The last hull piece of a swimming robot must keep the hull shut while the user unscrews the tail cone to charge it. Measure back from the middle of the last coupling.

The coupling's collar ends at 1.5 mm. Its spigot is 77.6 mm across to 9.8 mm, then 76.7 mm to 17.5 mm, with a 2 mm O-ring at 13 to 15.65 mm in a groove 73.9 mm across. Twelve M2 threads lie 8 mm from the middle, every 30°, the first 15° off a fin. The fins rest on an 80 mm cylinder as far as 53.5 mm.

The cone starts at 55 mm with a 70 mm seal bore to 61 mm, then an M64 × 1.5 thread to 70 mm. A charging socket, a filling valve and a relief valve, each M8 × 1 with an 11 mm hexagon, must be reachable inside it. They stand up to 20 mm high, and the space inside the cone is free as far as 95 mm.

Fresh water, 1 m deep; up to 20 kPa inside. Five a year.

A separate end plate would need one more seal, so the bulkhead is part of the shell, and the whole is drilled, bored and turned from 6061 bar and anodised.

The bulkhead lies from 64 to 69 mm. At 20 kPa it carries only 0.02 × π × 29.5² = 55 N. Its 5 mm gives the three M8 × 1 ports five turns of thread. They sit on an 18 mm radius, 120° apart, with room for a spanner.

At the front, the bore is 78 mm past the screw holes and narrows to 77 mm at the seal, so the O-ring passes the holes without being cut. Behind the seal it opens to 78.4 mm, a 0.8 mm wall, to save weight.

The 80 mm cylinder runs to 55 mm. A 69.9 mm spigot follows, with a groove for a 1.5 mm O-ring, squeezed 20 % in the cone, and then the M64 thread behind a relief. The thread is smaller than the seal, so the cone's seal bore passes over it without touching.

The model, in build123d:

```python
"""Tail shell. Its bulkhead shuts the hull, and carries the charging socket and two valves"""

import math
from build123d import *

HULL_R = 40
HULL_WALL = 1
BORE_R = HULL_R - HULL_WALL
THIN_R = 39.2  # behind its seal every shell is bored out to a wall of 0.8
COLLAR = 3
SEAL_R, SEAL_RAMP, SEAL_END = 38.5, (10, 12), (16.5, 18)  # narrower than the mouth, so that the O-ring passes the screw holes untouched
FIN_SCREW_X = 8
FINS = 6
FOOT_ANGLE = 15
TAIL_TAPER = 55
SHOULDER_T = 1.5
CAP_SEAL_BORE_R = 32.6
BULKHEAD, BULKHEAD_R, CAP_SEAL_R, CAP_SEAL_END, CAP_GROOVE_X, CAP_GROOVE_W, CAP_GROOVE_R = (64, 69), 29.5, 35, 60, 56.8, 2, 33.8  # O-ring 67 x 1.5, squeezed 20 %
CAP_THREAD = (64, 1.5)
RELIEF_W = 2.5
RELIEF_DEPTH = 1.1
PORT_R = 18
PORT_THREAD = (8, 1)
CLEAR = {2: 2.4, 2.5: 2.9, 4: 4.5}
DOWN = (Align.CENTER, Align.CENTER, Align.MAX)


def polar(r, angle):
    return r * math.cos(math.radians(angle)), r * math.sin(math.radians(angle))


def half_section(points, plane=Plane.XY):
    """A closed outline to revolve: (x, r) about X, or (r, z) on Plane.XZ about Z."""
    with BuildSketch(plane) as outline:
        with BuildLine():
            Polyline(*points, close=True)
        make_face()
    return outline.sketch


def bolt_places(r, angles):
    return [polar(r, a) for a in angles]


def radial_holes(x, r):
    """Places of the twelve fin screws round the hull, z pointing outward."""
    return [Pos(x, 0, 0) * Rot(FOOT_ANGLE + 30 * k, 0, 0) * Pos(0, 0, r) for k in range(2 * FINS)]


PORTS = bolt_places(PORT_R, (90, 210, 330))
MOUTH = [(COLLAR / 2, BORE_R + 0.3), (COLLAR / 2 + 1.1, BORE_R), (SEAL_RAMP[0], BORE_R), (SEAL_RAMP[1], SEAL_R), (SEAL_END[0], SEAL_R), (SEAL_END[1], THIN_R)]  # of every shell, from its collar

r, thread, (inside, end) = CAP_SEAL_R - 0.05, CAP_THREAD[0] / 2, BULKHEAD
groove, step, neck = CAP_GROOVE_X + CAP_GROOVE_W, TAIL_TAPER - SHOULDER_T, CAP_SEAL_END - SHOULDER_T
with BuildPart() as shell:
    revolve(half_section([
        (COLLAR / 2, HULL_R), (TAIL_TAPER, HULL_R), (TAIL_TAPER, r), (CAP_GROOVE_X, r), (CAP_GROOVE_X, CAP_GROOVE_R), (groove, CAP_GROOVE_R), (groove, r),
        (CAP_SEAL_END - 0.3, r), (CAP_SEAL_END, r - 0.3), (CAP_SEAL_END, thread - RELIEF_DEPTH), (CAP_SEAL_END + RELIEF_W, thread - RELIEF_DEPTH), (CAP_SEAL_END + RELIEF_W, thread),
        (end - 0.8, thread), (end, thread - 0.8), (end, 0), (inside, 0), (inside, BULKHEAD_R), (neck, BULKHEAD_R), (neck, CAP_SEAL_BORE_R), (step, CAP_SEAL_BORE_R),
        (step, THIN_R), *MOUTH[::-1]]), Axis.X)
    with BuildSketch(Plane.YZ.offset(inside)):
        with Locations(*PORTS):
            Circle(PORT_THREAD[0] / 2)
    extrude(amount=end - inside, mode=Mode.SUBTRACT)
    with Locations(*radial_holes(FIN_SCREW_X, HULL_R)):
        Cylinder(CLEAR[2] / 2, 2 * HULL_WALL, align=DOWN, mode=Mode.SUBTRACT)

result = shell.part
```
